A classroom quadcopter has two propellers that turn clockwise, seen from above, and two that turn the other way. This is the clockwise one; 60,000 a year, plus spares.
- It lifts 0.3 N at 3,900 rpm for no more than about 3.7 mN m, and 0.6 N at 5,600 rpm.
- Neighbouring rotor axes are 143 mm away, with propellers of the same size.
- Heights from the foot of its adaptor: the adaptor is round, up to 4.34 mm wide, to 6.5 mm. It then has two flats, 3.4 mm apart on a 4.3 mm round, to 13 mm, narrowing by 0.6° a side.
- A 1.7 x 5 mm screw from above, head 3.2 mm wide, holds it down.
- A motor cap below, 7 to 20 mm from the axis, reaches 3.6 mm.
- It hits walls and furniture.
- Its arms carry two raised ticks; a teacher must match it to them.

Knocks decide the material: polypropylene bends where a stiffer plastic would snap. A 135 mm diameter leaves 8 mm between neighbouring discs.

The blade is widest, about 21 mm, at 21 mm radius and narrows outward. Its pitch falls from 23° there to 14° at 58 mm, because the tip moves faster through the same downflow. It is 1.25 mm thick near the hub and 0.8 mm at the tip. At full thrust each blade lifts 0.3 N about 47 mm out. Near the hub that is 12 N mm, or roughly 5 MPa on the section taken as a flat strip.

The hub is a 6.3 mm tube, 19 mm long, that lifts the blades clear of the motor cap and flares into them. Its flats have 0.1 mm of play on the adaptor and carry the torque. The screw's head sits in a recess on a 1.2 mm floor. Two raised ticks on one blade match those on the arm.

The model, in CadQuery:

```python
"""Propeller B. Turns clockwise. z = 0 is the top of the hub, 19 mm above the foot of the adaptor."""

import math
import cadquery as cq

HAND_TICKS = {1: 1, -1: 2}
TICK, TICK_PITCH = (0.9, 3.6, 0.25), 1.9
DRAFT, SLIGHT_DRAFT = 1, 0.6
PROP_SCREW_D = 1.7
TOWER_Z = (-2.8, 17.1)
BUSH_PROUD = 0.2
COLLAR_L = 1.7
COLLAR_Z = TOWER_Z[1] + BUSH_PROUD
ADAPTOR_Z = COLLAR_Z + COLLAR_L
ADAPTOR_D, ADAPTOR_L, ADAPTOR_FLATS, ADAPTOR_ROUND_L = 4.3, 13, 3.4, 6.5
PROP_D, HUB_TOP_Z, HUB_D, HUB_RECESS_D, HUB_FLOOR, HUB_PLAY = 135, 38, 6.3, 4.7, 1.2, 0.1
HUB_FLARE, HUB_EDGE = (1.8, 6.5), 0.4
BLADE_TICK_R, BLADE_PIP_R, BLADE_PIP_D = 12, 8.3, 1.2
LEAD_V, ROOT_CHORD_R, WIDEST_R, WIDEST_V, TIP_V, TIP_CORNER, BLADE_CORNER = 6.3, 5, 21, -15.2, -4.5, 5.2, 7
BLADE_ROWS = ((0, 7.5, -7.5, -1.5, -1.5, 0.85, 1.3), (7, 7.3, -9.5, -0.5, -4.4, 1.1, 1.25), (14, 7.3, -13.5, 0, -7.6, 1.5, 1.15),
              (21, 7.3, -16, 0.1, -10, 1.9, 1.05), (29, 7.3, -15, 0, -9.3, 1.8, 1), (38, 7.3, -13, -0.1, -7.7, 1.4, 0.95),
              (48, 7.3, -10.5, -0.2, -5.9, 1, 0.9), (58, 7.3, -8, -0.3, -4.2, 0.6, 0.85), (69, 7.3, -5.5, -0.5, -2.6, 0.3, 0.8))
BLADE_EDGE = 0.7


def post(d, start, end):
    """A round post or core pin along z, d across at its tip, z = start, and wider toward its root, z = end."""
    root = d / 2 + abs(end - start) * math.tan(math.radians(SLIGHT_DRAFT))
    low, high = (d / 2, root) if start < end else (root, d / 2)
    return cq.Workplane(obj=cq.Solid.makeCone(low, high, abs(end - start), cq.Vector(0, 0, min(start, end))))


def ticks(turn, x, start, end):
    """The ticks of that hand, side by side about x."""
    count = HAND_TICKS[turn]
    spread = abs(end - start) * math.tan(math.radians(DRAFT))
    row = cq.Workplane("XY")
    for k in range(count):
        row = row.union(
            cq.Workplane("XY", origin=(x + (k - (count - 1) / 2) * TICK_PITCH, 0, start))
            .rect(TICK[0], TICK[1])
            .workplane(offset=end - start)
            .rect(TICK[0] + 2 * spread, TICK[1] + 2 * spread)
            .loft(ruled=True, combine=False)
        )
    return row


def blade_height(row, v):
    """The middle surface of a blade section at v."""
    _, front, back, z_front, z_back, camber, _ = row
    t = (front - v) / (front - back)
    return z_front + (z_back - z_front) * t + 4 * camber * t * (1 - t)


def blade_sections(section_of):
    """The sections of both blades, from tip to tip; section_of gives one as two rows of (v, z)."""
    wires = []
    for way, rows in ((-1, BLADE_ROWS[:0:-1]), (1, BLADE_ROWS)):
        for row in rows:
            top, bottom = ([cq.Vector(way * row[0], way * v, z) for v, z in line][::way] for line in section_of(row))
            curves = [cq.Edge.makeSpline(line, parameters=list(range(len(line)))) for line in (top, bottom[::-1])]
            wires.append(cq.Wire.assembleEdges(
                [curves[0], cq.Edge.makeLine(top[-1], bottom[-1]), curves[1], cq.Edge.makeLine(bottom[0], top[0])]))
    return wires


def aerofoil(row):
    steps = [(row[1] + (row[2] - row[1]) * k / 6, BLADE_EDGE + (row[6] - BLADE_EDGE) * math.sin(math.pi * k / 6)) for k in range(7)]
    return [[(v, blade_height(row, v) + side * thick / 2) for v, thick in steps] for side in (1, -1)]


def under_blades(row):
    steps = [row[1] + (row[2] - row[1]) * k / 6 for k in range(7)]
    return [(v, blade_height(row, v)) for v in steps], [(v, -25) for v in steps]


def drive_flats(play, low):
    """The adaptor's driving end, which begins at z = low: round, with two flats."""
    r, y = (ADAPTOR_D + play) / 2, (ADAPTOR_FLATS + play) / 2
    x = math.sqrt(r**2 - y**2)
    return (
        cq.Workplane("XY", origin=(0, 0, low))
        .moveTo(-x, -y)
        .lineTo(x, -y)
        .threePointArc((r, 0), (x, y))
        .lineTo(-x, y)
        .threePointArc((-r, 0), (-x, -y))
        .close()
        .extrude(ADAPTOR_L - ADAPTOR_ROUND_L, taper=SLIGHT_DRAFT)
    )


HUB_L = HUB_TOP_Z - ADAPTOR_Z
HUB_SEAT = ADAPTOR_L - HUB_L


def hub():
    """A tube that flares into the blades."""
    neck = HUB_D / 2 + (HUB_L - HUB_FLARE[1]) * math.tan(math.radians(SLIGHT_DRAFT))
    return (
        cq.Workplane("XZ")
        .moveTo(HUB_D / 2, -HUB_L)
        .lineTo(neck, -HUB_FLARE[1])
        .tangentArcPoint((neck + HUB_FLARE[0], 0.5), relative=False)
        .lineTo(0, 0.5)
        .lineTo(0, -HUB_L)
        .close()
        .revolve(360, (0, 0, 0), (0, 1, 0))
    )


def blade_plan():
    """The outline of both blades, seen from above, as a block."""
    tip = PROP_D / 2
    blade = [(ROOT_CHORD_R, -LEAD_V), (WIDEST_R, WIDEST_V), (tip, TIP_V), (tip, LEAD_V)]
    return (
        cq.Workplane("XY", origin=(0, 0, -15))
        .polyline(blade + [(-r, -v) for r, v in blade])
        .close()
        .extrude(20)
        .edges("|Z")
        .filter(lambda edge: abs(edge.Center().x) < tip - 1)
        .fillet(BLADE_CORNER)
        .edges("|Z")
        .filter(lambda edge: abs(edge.Center().x) > tip - 1)
        .fillet(TIP_CORNER)
    )


def propeller_form(turn):
    """A propeller shaped to turn anticlockwise, with a pip on one blade and the ticks for turn: 1 is anticlockwise, -1 clockwise."""
    blades = cq.Workplane(obj=cq.Solid.makeLoft(blade_sections(aerofoil)))
    below = cq.Workplane(obj=cq.Solid.makeLoft(blade_sections(under_blades)))
    marks = (
        ticks(turn, -BLADE_TICK_R, 1, -HUB_FLARE[1])
        .union(post(BLADE_PIP_D, 1, -HUB_FLARE[1]).translate((-BLADE_PIP_R, 0, 0)))
        .intersect(blades.translate((0, 0, TICK[2])))
    )
    screw_hole = cq.Workplane("XY", origin=(0, 0, HUB_SEAT)).circle((PROP_SCREW_D + 0.2) / 2).extrude(HUB_FLOOR)
    return (
        blades.intersect(blade_plan())
        .union(hub().intersect(below))
        .cut(post(HUB_RECESS_D - 0.1, HUB_SEAT + HUB_FLOOR, 2))
        .edges(cq.selectors.BoxSelector((-HUB_D / 2, -HUB_D / 2, -1), (HUB_D / 2, HUB_D / 2, 1), boundingbox=True))
        .fillet(HUB_EDGE)
        .cut(screw_hole)
        .cut(drive_flats(HUB_PLAY, ADAPTOR_ROUND_L - HUB_L))
        .cut(post(ADAPTOR_D + HUB_PLAY + 0.05, ADAPTOR_ROUND_L + 0.3 - HUB_L, -HUB_L))
        .union(marks)
    )


result = propeller_form(-1).mirror("XZ")
```
